An exoskeleton's foot piece stands outside the wearer's shoe, and this part holds the shoe to it by three straps. Nothing rigid may pass under the sole, as floors are uneven. Measure from the floor and from the foot piece's roll axis, which lies fore-and-aft 23 mm up. The foot piece has a flat vertical face with two M4 threads, 17.5 and 28.5 mm above the floor; lengthways, that line is zero. A 25 mm instep strap starts 30 mm forward and a 20 mm heel strap 19 mm to the rear, both 34 mm up. A 20 mm sole strap, 1.3 mm thick, leaves at the bottom, 4 mm forward, and passes under the shoe. Reckon with 100 N in a strap. Left and right feet together need 120 a year.

With only webbing allowed under the shoe, the part can be a flat plate beside it. That makes it one laser cut with no bend, and the same piece fits both feet.

The base is 38 mm long. Two ears widen it to 65 mm at the top, where the instep and heel straps are riveted through 4.2 mm holes, 8 mm in from the edges.

The sole strap is looped round the lower edge through a slot 22 mm long and 3.2 mm high. The bar left below is 4.5 mm high and ends 2.8 mm above the floor, so the 1.3 mm webbing passes under it without being pinched. A pull of 100 N bends this bar, 3 mm thick over 22 mm, to about 40 MPa.

That is far below what 7075-T6 bears, which leaves room for kicks and stumbles. Edges are tumbled to spare the webbing, then anodised.

The part in build123d (millimetres):

```python
"""Foot bracket."""

from math import radians, sin, tan
from build123d import *

ROLL_HEIGHT = 23
CLEAR = {3: 3.4, 4: 4.5, 5: 5.5}
LUG_SCREW_DY = 5.5
BRACKET_T = 3
BRACKET_BASE_W = 38
BRACKET_H = 42
BRACKET_EARS = (-38, 27)
BRACKET_EAR_Y = 26
SOLE_STRAP_W = 20
SOLE_STRAP_X = -4
SOLE_SLOT = (7.3, 10.5)
INSTEP_RIVET = (-30, 11)
RIVET_HOLE = 4.2
HEEL_RIVET = (19, 11)
WEB_T = 1.3


def outline(corners):
    """A face through corners (x, y, radius)."""
    points, ends = [Vector(c[0], c[1]) for c in corners], []
    for k, corner in enumerate(corners):
        here, r = points[k], corner[2] if len(corner) > 2 else 0
        a, b = (points[k - 1] - here).normalized(), (points[(k + 1) % len(points)] - here).normalized()
        half = radians(a.get_angle(b)) / 2
        ends.append((here + a * (r / tan(half)), here + (a + b).normalized() * (r / sin(half) - r), here + b * (r / tan(half))) if r else (here, None, here))
    edges = []
    for (start, middle, end), following in zip(ends, ends[1:] + ends[:1]):
        if middle is not None:
            edges.append(Edge.make_three_point_arc(start, middle, end))
        if (following[0] - end).length > 1e-6:
            edges.append(Edge.make_line(end, following[0]))
    face = Face(Wire(edges))
    return face if face.normal_at().Z > 0 else -face


def oblong(x0, x1, y0, y1, r=0):
    return outline([(x0, y0, r), (x1, y0, r), (x1, y1, r), (x0, y1, r)])


def layer(face, z0, z1, mode=Mode.ADD, plane=Plane.XY):
    """Extrudes a section between two heights above its plane."""
    extrude(plane.offset(z0).location * face, amount=z1 - z0, dir=plane.z_dir, mode=mode)


UP, DOWN, ON_BASE = (0, 0, 1), (0, 0, -1), (Align.CENTER, Align.CENTER, Align.MIN)


def drill(at, d, depth, way=DOWN, lead=0.0):
    with Locations(Plane(origin=at, z_dir=way)):
        Cylinder(d / 2, depth, align=ON_BASE, mode=Mode.SUBTRACT)
        if lead:
            Cone(d / 2 + lead, d / 2, lead, align=ON_BASE, mode=Mode.SUBTRACT)


BRACKET_FOOT = WEB_T + BRACKET_T / 2
SOLE_FRONT = SOLE_STRAP_X - SOLE_STRAP_W / 2
SOLE_BACK = SOLE_STRAP_X + SOLE_STRAP_W / 2


def side_plate(width, foot):
    """A plate beside the heel, with an ear for the instep strap and one for the heel strap."""
    (front, back), half = BRACKET_EARS, width / 2
    corners = [(-half, foot, 3), (-half, 19, 4), (front, BRACKET_EAR_Y, 7), (front, BRACKET_H, 7), (back, BRACKET_H, 7), (back, BRACKET_EAR_Y, 7), (half, 21, 4), (half, foot, 3)]
    layer(outline([(x, height - ROLL_HEIGHT, r) for x, height, r in corners]), 0, BRACKET_T)
    for at in (INSTEP_RIVET, HEEL_RIVET):
        drill((*at, 0), RIVET_HOLE, BRACKET_T, UP)


with BuildPart() as bracket:
    side_plate(BRACKET_BASE_W, BRACKET_FOOT)
    layer(oblong(SOLE_FRONT - 1, SOLE_BACK + 1, *(height - ROLL_HEIGHT for height in SOLE_SLOT), 1), 0, BRACKET_T, Mode.SUBTRACT)
    for k in (-1, 1):
        drill((0, k * LUG_SCREW_DY, 0), CLEAR[4], BRACKET_T, UP)

result = bracket.part
```
